- Purpose: top frame that closes a power bank's lower housing, holds a solar panel and covers the hinge pins.
- Datum: x across, y = 0 at the hinge axis, z = 0 at the unit's underside; axis at z 15.
- Housing ledge z 13.8, inside a 1.2 mm lip. Screws, 1.7 mm: (−45.5,−8.5), (−32.7,−151.5), (−46.5,−121.5), and x 43.4 at y −154, −106, −56, −8, where the housing's bosses end at z 8.6.
- The lip is absent along the left wall from the hinge to the notch, on the notch's slanted side as far as x −44.2, and on its straight side from y −153.8 to −149.2. There the lugs of a carrying loop lie under the frame, round the second and third screws, with their tops at z 13.8. Behind y −5 there is no lip either, and the housing ends at z 10 under the frame's knuckles.
- Left wall, unscrewed for 113 mm: top z 12.5 from y −118.3 to −12.5, inner face x −46.4, window y −75.2, z 2.1 to 4.3. Above the window the way down lies between two sockets, through a notch in the circuit board 3.1 wide and open to x −43.8.
- Seal 1.9 wide, 1.7 high, pressed by a tongue at z 13 along (−48.1,−14.5), (−48.1,−116.3), (−22.9,−116.3), (−22.9,−151.3), (39.5,−151.3), (39.5,−9.3), (−40.5,−9.3), (−40.5,−14.5).
- Panel x −43.4 to 35.9, y −150.8 to −10.6, front left corner notched at (−30.4,−127.5), 1.7 thick with tape, face below z 17; leads at (−15.5,−14.6).
- Lid knuckle x ±24.6, radius 5; pin heads 5.6 wide, x ±24.9 to ±29.9, with legs down into the housing, and shanks that slide 8.2 mm inward into the knuckle.
- Lid tab 23 x 5 at (3,−155), down to z 16; magnet 20 x 3 x 2 beneath.
- Shut lid: face z 17.2; over the right edge its inside curves down at radius 7.2 about z 10, out to x 45.2, and its skirt ends at z 10.3.
- Splashes, 1 m drop, V-0; 50,000 yearly.

The frame must press a seal evenly and still be thin, so I mould it in PC-ABS V-0 as a 3.2 mm plate. The panel recess leaves 1.4 mm under the panel, and 0.9 mm where the seal groove crosses it. That is the thin spot to watch for flame rating and flow. Outside the seal, the counterbore's rim at (−46.5,−121.5) thins to 0.7 mm, and the counterbores at x 43.4 break out through the rounded shoulder.

The groove is 1.8 mm wide and grips the 1.9 mm seal, which therefore stays in while the frame is turned over.

On the unscrewed left edge a clip 2.4 mm wide and 1.4 mm thick catches in the window. Bending it 0.6 mm over 8.3 mm strains it 1.5 x 1.4 x 0.6 / 8.3² = 1.8%, acceptable for a rare snap. Its barb needs one small slide.

Two outer knuckles leave 0.3 mm of side play at each end of the lid's knuckle. They are hollow underneath, and the pin heads go in from below. A 1.2 mm deep recess takes the lid's tab, with 1 mm of skin over the magnet.

The model, in CadQuery:

```python
"""Deck."""

import math
import cadquery as cq

LEFT, RIGHT, FRONT, REAR = -50, 47.5, -159, 5.2
NOTCH_X, NOTCH_Y, NOTCH_ANGLE = -35.5, -122.5, 30
FACET_X, FACET_ANGLE = -10, 5.5
SPLIT = 10
DECK = 17
TOP = 21
LAND, FLANGE = 13.8, 8.6  # undersides of the deck and of its flange
SHOULDER_X, SHOULDER_R = 45, 7
WALL, LIP, PLAY = 2, 1.2, 0.1
DRAFT = 1
SHUT_OFF = 4
BAND_X, BAND_W, BAND_DEEP = 39.5, 6.6, 1  # sunk band round the hinge's end
TAB_X, TAB_Y, TAB_W, TAB_D, TAB_H, TAB_R = 3, -155, 23, 5, 1.2, 0.4
MAGNET, MAGNET_Y, MAGNET_SKIN = (20, 3, 2), TAB_Y + 0.1, 1
AXIS_Z, BARREL_R, KNUCKLE_X, KNUCKLE_GAP, KNUCKLE_BLEND = 15, 5, 24.6, 0.3, 1.2
PIN_HEAD = 5.6
PANEL_LEFT, PANEL_RIGHT, PANEL_FRONT, PANEL_REAR = -43.4, 35.9, -150.8, -10.6
PANEL_NOTCH_X = -30.4
PANEL_NOTCH_Y = -120
PANEL_R = 1.5
PANEL_GAP = 0.35
PANEL_FLOOR = 15.2
PAD_X = -15.5
PAD_Y = -14.6
PAD_PITCH = 5
CLEAR = 2
COUNTERBORE = 3.5
RIM_SEAT = 15.4
SIDE_SEAT = SPLIT
CORNER_SCREW, LOOP_SCREWS = (-45.5, -8.5), [(-32.7, -151.5), (-46.5, -121.5)]
SIDE_SCREWS = [(43.4, -81 + y) for y in (-73, -25, 25, 73)]
LUG_W = 4.4
BAY_LEFT, BAY_RIGHT, BAY_FRONT, BAY_REAR = -22.9, 39.5, -151.3, -9.3
PORT_X, PORT_FRONT, PORT_REAR, STEP_X = -48.1, -116.3, -14.5, -40.5
SEAL = [(PORT_X, PORT_REAR), (PORT_X, PORT_FRONT), (BAY_LEFT, PORT_FRONT), (BAY_LEFT, BAY_FRONT), (BAY_RIGHT, BAY_FRONT),
        (BAY_RIGHT, BAY_REAR), (STEP_X, BAY_REAR), (STEP_X, PORT_REAR)]
SEAL_R = 1.5
GROOVE_W, GROOVE_OUTSIDE, GROOVE_MOUTH, GROOVE_Z = 1.8, 3.8, 12.5, 14.3
CLIP_X, CLIP_Y, CLIP_Z, CLIP_TIP = PORT_X + GROOVE_OUTSIDE / 2, -75.2, 4.2, 2.6
CLIP_W, CLIP_T, CLIP_BARB, CLIP_LAND = 2.4, 1.4, 0.7, 0.4
FAR = 200


def tan(angle):
    return math.tan(math.radians(angle))


def notched(left, right, front, rear, notch_x, notch_y):
    """The plan of housing and panels: one corner notched, the front faceted beside it."""
    return [(left, rear), (left, notch_y), (notch_x, notch_y - (notch_x - left) * tan(NOTCH_ANGLE)),
            (notch_x, front + (FACET_X - notch_x) * tan(FACET_ANGLE)), (FACET_X, front), (right, front), (right, rear)]


BODY = notched(LEFT, RIGHT + 2, FRONT, REAR, NOTCH_X, NOTCH_Y)
PANEL = notched(PANEL_LEFT, PANEL_RIGHT, PANEL_FRONT, PANEL_REAR, PANEL_NOTCH_X, PANEL_NOTCH_Y)


def rect(x0, x1, y0, y1):
    return [(x0, y0), (x1, y0), (x1, y1), (x0, y1)]


def around(x, y, w, d):
    return rect(x - w / 2, x + w / 2, y - d / 2, y + d / 2)


PAD_WINDOW = around(PAD_X, PAD_Y, 2 * PAD_PITCH, 4)


def outline(points, z, grow, r, inset=0):
    """The wire of a counterclockwise outline at z: grown, rounded by r, then drawn in by the inset."""
    up = cq.Vector(0, 0, 1)
    corners, arcs = [], []
    for i, point in enumerate(points):
        before, here, after = (cq.Vector(x, y, z) for x, y in (points[i - 1], point, points[(i + 1) % len(points)]))
        u, v = (here - before).normalized(), (after - here).normalized()
        turn = u.cross(v).z
        out = (u - v) * (1 / turn)
        corners.append(here + out * (grow - inset))
        # The radius is negative in an inner corner
        radius = math.copysign(r, turn) - inset
        center = corners[-1] - out * radius
        arcs.append((center + u.cross(up) * radius, center + out.normalized() * radius, center + v.cross(up) * radius))
    if not r:
        return cq.Wire.makePolygon(corners, close=True)
    edges = []
    for i, arc in enumerate(arcs):
        edges.append(cq.Edge.makeThreePointArc(*arc))
        edges.append(cq.Edge.makeLine(arc[2], arcs[(i + 1) % len(arcs)][0]))
    return cq.Wire.assembleEdges(edges)


def slab(points, z0, z1, grow=0, r=0, angle=DRAFT):
    """An outline, grown and rounded, from z0 to z1; it narrows toward z1 by the angle."""
    base = outline(points, z0, grow, r)
    if angle:
        end = outline(points, z1, grow, r, abs(z1 - z0) * tan(angle))
        solid = cq.Solid.makeLoft([base, end], True)
    else:
        solid = cq.Solid.extrudeLinear(base, [], cq.Vector(0, 0, z1 - z0))
    return cq.Workplane(obj=solid)


def side(r, x):
    """The product's section: 2 r thick about the seam, ending in a half round at x."""
    return (cq.Workplane("XZ", origin=(x - r - FAR / 4, FAR, SPLIT))
            .slot2D(FAR / 2 + 2 * r, 2 * r)
            .extrude(2 * FAR))


def post(places, d, z0, z1, angle=DRAFT):
    """Round bosses or cores of diameter d at z0, narrowing toward z1."""
    core = (cq.Workplane("XZ")
            .polyline([(0, z0), (d / 2, z0), (d / 2 - abs(z1 - z0) * tan(angle), z1), (0, z1)]).close()
            .revolve(360, (0, 0, 0), (0, 1, 0)))
    return [core.translate((x, y, 0)) for x, y in places]


def arch(r, x0, x1, z0):
    """A barrel on the hinge's axis, with drafted flanks down to z0."""
    foot = r + (AXIS_Z - z0) * tan(DRAFT)
    return (cq.Workplane("YZ", origin=(x0, 0, 0))
            .moveTo(r, AXIS_Z)
            .threePointArc((0, AXIS_Z + r), (-r, AXIS_Z))
            .lineTo(-foot, z0).lineTo(foot, z0).close()
            .extrude(x1 - x0))


def band(z):
    """The sunk band, from the seam to z; the seam of housing and deck crosses it."""
    return (slab(rect(BAND_X, RIGHT + 5, -BAND_W / 2, BAND_W / 2), SPLIT, z, r=2, angle=-2)
            .cut(side(SPLIT - BAND_DEEP, RIGHT - BAND_DEEP)))


def along_seal(w, z0, z1, angle=0):
    """A wall or groove on the seal's line, w wide at z0; it narrows toward z1 by the angle."""
    return slab(SEAL, z0, z1, w / 2, SEAL_R, angle).cut(slab(SEAL, z0, z1, -w / 2, SEAL_R, -angle))


def deck_underside():
    """The room under the deck, between its flange and its knuckles."""
    return [slab(rect(-FAR, SHOULDER_X - 3.4, -FAR, -BARREL_R + PLAY), LAND, 0, angle=-10),
            slab(rect(-FAR, FAR, -BARREL_R - 0.5, FAR), SPLIT, 0, angle=-10)]


def deck_hollows():
    """The knuckles' hollows, which cover the pins' heads, the magnet's pocket and the seal's groove."""
    tunnel = arch(PIN_HEAD / 2 + PLAY, LEFT + 1, RIGHT, SPLIT - 1).intersect(side(7.9, SHOULDER_X + 0.4))
    return [tunnel.intersect(slab(rect(LEFT + WALL, RIGHT, -REAR, REAR), SPLIT - 1, TOP)),
            slab(around(TAB_X, MAGNET_Y, *MAGNET[:2]), DECK - TAB_H - MAGNET_SKIN, LAND - 1, PLAY, angle=0),
            along_seal(GROOVE_W, GROOVE_MOUTH, GROOVE_Z)]


def deck_screw_holes():
    rim = [CORNER_SCREW, *LOOP_SCREWS]
    return (post(rim, COUNTERBORE, RIM_SEAT, TOP, -3) + post(rim, CLEAR, LAND, RIM_SEAT, 0)
            + post(SIDE_SCREWS, COUNTERBORE, SIDE_SEAT, TOP, -DRAFT) + post(SIDE_SCREWS, CLEAR, FLANGE, SIDE_SEAT, 0))


def knuckle_blend():
    """The blend at the knuckles' foot, along the plate and down the shoulder."""
    shoulder = side(SHOULDER_R, SHOULDER_X)
    within = shoulder.solids().val()

    def at_foot(e):
        c = e.Center()
        return (-BARREL_R - 0.2 <= c.y <= 1 - BARREL_R and c.z > SPLIT + 0.1 and c.x > LEFT + 1
                and within.isInside(e.positionAt(0.5), 0.01))

    blend = (slab(rect(LEFT, RIGHT, -10, 0), SPLIT, DECK, angle=0).intersect(shoulder)
             .union(arch(BARREL_R, LEFT, RIGHT, SPLIT).intersect(side(SPLIT, RIGHT))))
    blend = blend.edges().filter(at_foot).fillet(KNUCKLE_BLEND)
    return blend.intersect(slab(rect(LEFT + 1.7, FAR, -8, 1 - BARREL_R), LAND, TOP, angle=SHUT_OFF)
                           .union(slab(rect(0, FAR, -8, 1 - BARREL_R), SPLIT, LAND + 1, angle=0)))


def rim_clip():
    """Hangs from the groove's inner wall, between two sockets."""
    return (cq.Workplane("XZ", origin=(CLIP_X, CLIP_Y + CLIP_W / 2, 0))
            .polyline([(-PLAY, LAND), (-PLAY, GROOVE_MOUTH), (0, GROOVE_MOUTH - PLAY), (0, CLIP_Z), (-CLIP_BARB, CLIP_Z),
                       (-CLIP_BARB, CLIP_Z - CLIP_LAND), (0, CLIP_TIP), (CLIP_T, CLIP_TIP), (CLIP_T, LAND)]).close()
            .extrude(CLIP_W)
            .intersect(slab(around(CLIP_X, CLIP_Y, 2 * CLIP_T, CLIP_W), LAND, CLIP_TIP, angle=0.6)))


inner, rear, flange_x = KNUCKLE_X + KNUCKLE_GAP, -BARREL_R - 0.5, RIGHT - LIP - PLAY
(_, lug_y), (lug_x, _) = LOOP_SCREWS

# Plate, shoulder and flange; over the left wall and the loop's lugs it reaches the housing's outside
deck = (slab(rect(LEFT - 1, lug_x + LUG_W / 2, NOTCH_Y - 6, 0), LAND, DECK)
        .union(slab(around(NOTCH_X, lug_y, 6, LUG_W + 2 * PLAY), LAND, DECK))
        .intersect(slab(BODY, LAND, DECK))
        .union(slab(BODY, FLANGE, DECK, -LIP - PLAY, angle=0.6))
        .intersect(slab(rect(-FAR, FAR, -FAR, -BARREL_R + 1), FLANGE, DECK, angle=0))
        .intersect(side(SHOULDER_R, SHOULDER_X).union(slab(rect(0, flange_x, -FAR, rear), FLANGE, SPLIT, angle=0))))

# Outer knuckles
barrel = (arch(BARREL_R, LEFT - 1, RIGHT + 1, SPLIT)
          .intersect(slab(rect(LEFT, RIGHT + 2, -10, 10), SPLIT, TOP))
          .intersect(side(SPLIT, RIGHT)))
barrel = barrel.faces("<X").edges().filter(lambda e: e.Center().z > SPLIT + 1).fillet(1.5)
deck = deck.union(barrel).union(knuckle_blend())
for gap in [band(TOP), slab(rect(-inner, inner, rear, 10), LAND, TOP, angle=-0.6),
            slab(rect(-inner, inner, rear, 10), LAND, 0, angle=0.6), *deck_underside()]:
    deck = deck.cut(gap)

# Walls of the seal's groove; on the right the outer one joins the flange
deck = deck.union(slab(SEAL, LAND, GROOVE_MOUTH, GROOVE_OUTSIDE / 2, 0.5)
                  .cut(slab(SEAL, LAND, GROOVE_MOUTH, -GROOVE_OUTSIDE / 2, SEAL_R, -DRAFT)))
deck = deck.union(slab(rect(BAY_RIGHT, SHOULDER_X - WALL, SIDE_SCREWS[0][1], SIDE_SCREWS[-1][1]), LAND, GROOVE_MOUTH))
for hollow in deck_hollows():
    deck = deck.cut(hollow)
deck = deck.union(rim_clip())

# Housings of the side screws
room = side(SHOULDER_R - 0.8, SHOULDER_X - 0.8)
for boss in post(SIDE_SCREWS, COUNTERBORE + 2.2, FLANGE, DECK, -DRAFT):
    deck = deck.union(boss.intersect(room))
for hole in deck_screw_holes():
    deck = deck.cut(hole)

# Recesses for the panel and the lid's tab, and a slot for the panel's leads
recess = slab(around(TAB_X, TAB_Y - 1, TAB_W + 1, TAB_D + 2.4), DECK - TAB_H, TOP, angle=-SHUT_OFF).edges().fillet(TAB_R)
deck = (deck.cut(slab(PANEL, PANEL_FLOOR, TOP, PANEL_GAP, PANEL_R, -DRAFT))
        .cut(recess)
        .cut(slab(PAD_WINDOW, LAND, TOP, r=PANEL_R, angle=-DRAFT)))

result = deck
```
